- Two of these carry a stationary steel strip, 36 x 0.1 mm, over a moving slide.
- Datum: the bar's seat on the slide, and the slide's middle along the travel.
- The strip's underside must crest 4.77 mm above the seat and follow a 75 mm radius there. It leaves the crest curve 23.4 mm either side of the middle.
- The slide's own metal follows 0.5 mm below that curve.
- Seat: the floor of a trough 15.6 mm wide; bar centres 5 mm either side of its middle.
- Two 2 mm holes, 3 mm deep, 8 mm either side of the middle. Their spacing may differ from the bar's by 0.16 mm.
- The strip drags with about 6 N, dry, at up to 0.7 m/s.
- 10,000 a year.

Dry sliding on stainless steel suggests acetal, and at 10,000 a year moulding is the cheap way to get a smooth curved top. The bar is 3 mm wide and 44 mm long, so it supports nearly the whole crest. Its top has the full 75 mm radius and falls from 4.77 mm in the middle to about 1.5 mm at the ends.

Two pegs press into the slide, so no screws or glue are needed. One is round, 2.04 mm with six small ribs that crush as it goes in, and it locates the bar. The other is a diamond that touches only sideways. It leaves about 0.3 mm of room each way along the bar, which covers the 0.16 mm error in spacing.

The strip presses the bar onto its seat, so the pegs carry only drag: 6 N on 3.3 mm² is 1.8 MPa.

CAD program (CadQuery, mm):

```python
"""Sliding bar. Its seat is z = 24.1, as heights are measured from the centre line of the screw that drives the slide. The slide's middle is y = 0."""

from math import cos, radians, sin, tan
import cadquery as cq

AXIS_HEIGHT = 40
LEAD_IN = 0.3
FINE_DRAFT = 1
PROFILE_W = 60
BOTTOM = -AXIS_HEIGHT
TOP = BOTTOM + PROFILE_W
RECESS_DEPTH = 0.25
STRIP_T = 0.1
STRIP_Z = TOP - RECESS_DEPTH
CREST_R = 75
FOOT_R = 45
HUMP_ANGLE = 18
HUMP_STRAIGHT = 10.5
HUMP_RISE = (CREST_R + FOOT_R + STRIP_T) * (1 - cos(radians(HUMP_ANGLE))) + HUMP_STRAIGHT * sin(radians(HUMP_ANGLE))
HUMP_TOP = STRIP_Z + HUMP_RISE
BAR_W = 3
BAR_L = 44
BAR_FOOT = 24.1
PEG_D, PEG_L, PEG_Y = 2, 2.5, 8
PEG_GRIP, PEG_RIBS, PEG_RIB_R, PEG_RIB_GRIP = 0.04, 6, 0.25, 0.2  # crush ribs take up the scatter of peg and hole
PEG_FLANK, PEG_WAIST_R = 30, 0.6  # one peg of each pair is a diamond, which takes up the scatter of their distance


def slope(length, degrees):
    return length * tan(radians(degrees))


def ribbed_peg(length, diamond=False):
    """A peg up from z = 0 for a hole of PEG_D. Its ribs are crushed as it goes in. A diamond has only the two on x, and room along y."""
    r, tip = (PEG_D + PEG_RIB_GRIP) / 2, PEG_D / 2 - LEAD_IN
    if diamond:
        point = r - PEG_RIB_R + PEG_RIB_R / sin(radians(PEG_FLANK))
        waist = slope(point, PEG_FLANK)
        peg = (
            cq.Workplane("XY")
            .polyline([(point, 0), (0, waist), (-point, 0), (0, -waist)])
            .close()
            .extrude(length)
            .edges("<X or >X")
            .fillet(PEG_RIB_R)
            .edges("<Y or >Y")
            .fillet(PEG_WAIST_R)
        )
    else:
        ribs = cq.Workplane("XY").polarArray(r - PEG_RIB_R, 0, 360, PEG_RIBS).circle(PEG_RIB_R).extrude(length)
        peg = cq.Workplane("XY").circle((PEG_D + PEG_GRIP) / 2).extrude(length).union(ribs)
    cone = (
        cq.Workplane("XZ")
        .polyline([(0, 0), (tip + length, 0), (tip, length), (0, length)])
        .close()
        .revolve(360, (0, 0, 0), (0, 1, 0))
    )
    return peg.intersect(cone)


crest = cq.Workplane("YZ").center(0, HUMP_TOP - CREST_R).circle(CREST_R).extrude(BAR_W, both=True)
bar = (
    cq.Workplane("XY", origin=(0, 0, BAR_FOOT))
    .placeSketch(cq.Sketch().rect(BAR_W, BAR_L).vertices().fillet(0.5))
    .extrude(HUMP_TOP - BAR_FOOT + 1, taper=FINE_DRAFT)
    .intersect(crest)
)
for y in (-PEG_Y, PEG_Y):
    peg = ribbed_peg(PEG_L, diamond=y > 0)
    bar = bar.union(peg.rotate((0, 0, 0), (1, 0, 0), 180).translate((0, y, BAR_FOOT)))

result = bar
```
